Two toothed racks draw a circuit breaker in and out of its cradle, and the part to design is the nut that moves them 22.75 mm along a hand-cranked steel screw, M12 x 1.75. From the screw's axis, 11.5 mm above the floor, the racks lie centred 25 mm to each side; they are 14 wide and 7 high, slide on the floor, and each takes an M6 screw from above, 10 mm behind its front end, while a locking rod with a 4 mm spigot goes in 15.6 mm to the right and 4.8 mm up. Shoulders on the screw, 43.25 mm apart, stop the nut with 0.25 mm to spare at either end, the full thread starts 3 mm behind the front one, the lower edge of a fixed upright plate passes 9.2 mm above the axis, 14.3 to 17.3 mm to its right, and the greased drive pulls with up to 6.5 kN; we build 2,000 a year.

Brass runs on a greased steel screw without seizing, so the nut is cut from C360 flat bar and needs no separate bush. Two milled rebates leave a T section: the upper part, 64 mm wide, lies on both racks, and a keel of 35.8 mm fits between them with 0.1 mm to each side.

The stops give the length: 43.25 - 22.75 - 0.5 = 20 mm. The first 3 mm are bored to 12.5 mm, to clear the end of the screw's thread. The other 17 mm hold 9.7 turns of about 33 mm² each, so 6.5 kN press with 20 MPa.

The racks' pull goes through their screws in shear, 3,250 / 20 = 160 MPa each. Their holes are therefore only 6.1 mm, which leaves little slip. The top is 8.6 mm above the axis and passes 0.6 mm under the fixed plate. The screws' heads, 10 mm across, stand higher, but pass 25 - 5 - 17.3 = 2.7 mm beside it. A reamed 4 mm hole takes the locking rod.

The model, in build123d:

```python
"""The nut. The screw's axis runs along y at x = 0, z = 17.5; the floor is at z = 6, and the nut's front face at y = 20.4."""

import math
from build123d import *

def polar(centre, r, angle):
    return (centre[0] + r * math.cos(math.radians(angle)), centre[1] + r * math.sin(math.radians(angle)))


def heading(a, b):
    return math.degrees(math.atan2(b[1] - a[1], b[0] - a[0]))


def turned(point, centre, angle):
    return polar(centre, math.dist(point, centre), heading(centre, point) + angle)


def spaced(count, pitch, middle=0):
    return [middle + (k - (count - 1) / 2) * pitch for k in range(count)]


ORIGIN = (0, 0)
SHEET = 3  # steel plates, and their inner bend radius
POLE_PITCH = 70
POLES = spaced(4, POLE_PITCH)
MID = POLES[2]  # the screw's place across the cradle; the nut is drawn about it
FLOOR_Z = 2 * SHEET
SCREW_Z = 17.5
SCREW_D = 12
TRAVELLER_Y = (20.4, 40.4)
TRAVELLER_TOP = FLOOR_Z + 20.1
CROSS_SHAFT = (130, 23)
RACK_MODULE, RACK_PINION_TEETH, RACK_W, RACK_SCREW_HOLE = 1.25, 18, 14, 6.1
RACK_PINION_R = RACK_MODULE * RACK_PINION_TEETH / 2
RACK_TOP = CROSS_SHAFT[1] - RACK_PINION_R + RACK_MODULE
RACK_X = (MID - 25, MID + 25)
LOCK_ANGLE = -45
INDEX_ROD = (7.6, 14.4)
Y = Plane.XZ
Z = Plane.XY


def outline(*corners):
    """A polygon; a third number rounds that corner."""
    points = [c[:2] for c in corners]
    if sum(a[0] * b[1] - a[1] * b[0] for a, b in zip(points, points[1:] + points[:1])) < 0:
        points.reverse()
    with BuildSketch() as sketch:
        Polygon(*points, align=None)
        for u, v, r in (c for c in corners if len(c) > 2 and c[2]):
            fillet(sketch.vertices().sort_by_distance((u, v, 0))[0], r)
    return sketch.sketch


def discs(d, *centres):
    with BuildSketch() as sketch:
        with Locations(*(centres or [ORIGIN])):
            Circle(d / 2)
    return sketch.sketch


def pad(plane, start, end, *sketches, draft=0, edge=0, mode=Mode.ADD):
    """Extrudes sketches from one coordinate to another; with draft they narrow toward the end, and edge rounds the rim there."""
    if plane is Y:
        start, end = -start, -end
    faces = [f if f.normal_at().Z > 0 else -f for sketch in sketches for f in sketch.faces()]
    with BuildPart(mode=Mode.PRIVATE):
        solids = [extrude(f, abs(end - start), taper=draft, mode=Mode.PRIVATE).solid() for f in faces]
    if edge:
        solids = [s.fillet(edge, s.faces().sort_by(Axis.Z)[-1].edges()) for s in solids]
    add([plane.offset(start) * (s if end > start else s.mirror(Plane.XY)) for s in solids], mode=mode)


def cut(plane, start, end, *sketches, draft=0, edge=0):
    pad(plane, start, end, *sketches, draft=draft, edge=edge, mode=Mode.SUBTRACT)


def in_lock(point, y):
    """Where a point of the position lock lies in the cradle."""
    u, v = turned(point, ORIGIN, LOCK_ANGLE)
    return MID + u, y, SCREW_Z + v


half, y = RACK_X[1] - MID + RACK_W / 2, sum(TRAVELLER_Y) / 2
low, keel, top = FLOOR_Z + 0.1, half - RACK_W - 0.1, TRAVELLER_TOP
rod_x, _, rod_z = in_lock(INDEX_ROD, 0)
with BuildPart() as part:
    pad(Y, *TRAVELLER_Y, outline((-keel, low), (keel, low), (keel, RACK_TOP), (half, RACK_TOP), (half, top), (-half, top), (-half, RACK_TOP), (-keel, RACK_TOP)))
    cut(Y, *TRAVELLER_Y, discs(SCREW_D, (0, SCREW_Z)))
    cut(Y, TRAVELLER_Y[0], TRAVELLER_Y[0] + 3, discs(SCREW_D + 0.5, (0, SCREW_Z)))  # clears the thread's run-out
    cut(Y, *TRAVELLER_Y, discs(4, (rod_x - MID, rod_z)))
    cut(Z, RACK_TOP, top, discs(RACK_SCREW_HOLE, *[(x - MID, y) for x in RACK_X]))  # close on the screws, which carry the racks' pull in shear

result = part.part
```
